- Closes the fan room of a chiller cabinet at one end, flush with the frame. Service staff remove it with a screwdriver to reach refrigerant valves.
- Datum: middle of the opening's lower edge, on the skin. The opening is 480 wide and 495 high.
- A rail forms the lower edge. Two upright pins stand on it at x ±150, 8 behind the skin, 4 mm thick and 4 high.
- The rail has a brim 15 behind the skin, up to z 24. The corner posts' flanges lie 17 behind.
- Two M5 standoffs on the posts, at x ±226, z 442, end 1 mm behind the skin.
- Roof fans pull air out of this room. Nearly all of it should enter through condenser fins at the cabinet's sides.
- Indoor air up to 30 °C; no load but its own weight and handling.
- Quantity: 600 a year.

This is a plain lid, and it has to stay plain: any vent in it would let the fans draw air that has not passed the fins. So the face has no openings except two screw holes.

I make it from 1 mm DC01 sheet, laser-cut, folded on four sides and powder-coated. At 478 × 494 mm it stands on the rail with 1 mm free at the top and at each side. The rims stiffen the face. They are 13 mm deep, because the rail's brim lies 15 mm behind the skin and must be cleared.

The lower rim has two 6 mm holes for the 4 mm pins. They hold the bottom edge, so only two M5 screws are needed near the top. The play round the pins lets the panel tilt out before it is lifted away.

The screws pull the sheet against the standoffs, which end exactly at its back, so tightening them does not dent the face.

The part in OpenSCAD (millimetres):

```openscad
// Upper panel, drawn about the middle of its face, with y up and z out of the cabinet; the brief's datum lies at y = -247.

$fn = 96;

BOTH = [1, -1];
CLEAR_M5 = 5.5;
PANEL_T = 1;
OPEN_X = 240;
HEAD_Z = 1277;
RAIL_Z = 752;
RAIL_H = 30;
POST_SCREW_X = 226;
SEAM = 1;
END_W = 2 * (OPEN_X - SEAM);
END_RIM = 13;
UPPER_Z = [RAIL_Z + RAIL_H, HEAD_Z - SEAM];
UPPER_SCREW_Z = 1224;
PIN_HOLE = 6;
PIN_IN = 8;
PIN_APART = 300;

height = UPPER_Z[1] - UPPER_Z[0];
middle = (UPPER_Z[0] + UPPER_Z[1]) / 2;
eps = 0.01;

// A rectangle that hangs down from 0, with its two upper corners rounded.
module outline(width, depth, r) {
    hull() {
        for (side = BOTH)
            translate([side * (width / 2 - r), -r]) circle(r);
        translate([-width / 2, -depth]) square([width, depth - r]);
    }
}

// A U whose back lies at 0 and whose legs hang down; its bends have an inside radius of t.
module channel(width, depth, t) {
    difference() {
        outline(width, depth, 2 * t);
        translate([0, -t]) outline(width - 2 * t, depth - t + eps, t);
    }
}

// A sheet with its face at z = 0 and four rims folded toward -z.
module tray(width, height, depth, t) {
    rotate([90, 0, 0])
        linear_extrude(height - 4 * t, center = true)
            channel(width, depth, t);
    rotate([90, 0, 90])
        linear_extrude(width - 4 * t, center = true)
            channel(height, depth, t);
}

difference() {
    tray(END_W, height, END_RIM, PANEL_T);

    for (side = BOTH) {
        // Post screws
        translate([side * POST_SCREW_X, UPPER_SCREW_Z - middle, -PANEL_T - eps])
            cylinder(d = CLEAR_M5, h = PANEL_T + 2 * eps);

        // Pins, through the lower rim
        translate([side * PIN_APART / 2, -height / 2 - eps, -PIN_IN])
            rotate([-90, 0, 0])
                cylinder(d = PIN_HOLE, h = PANEL_T + 2 * eps);
    }
}
```
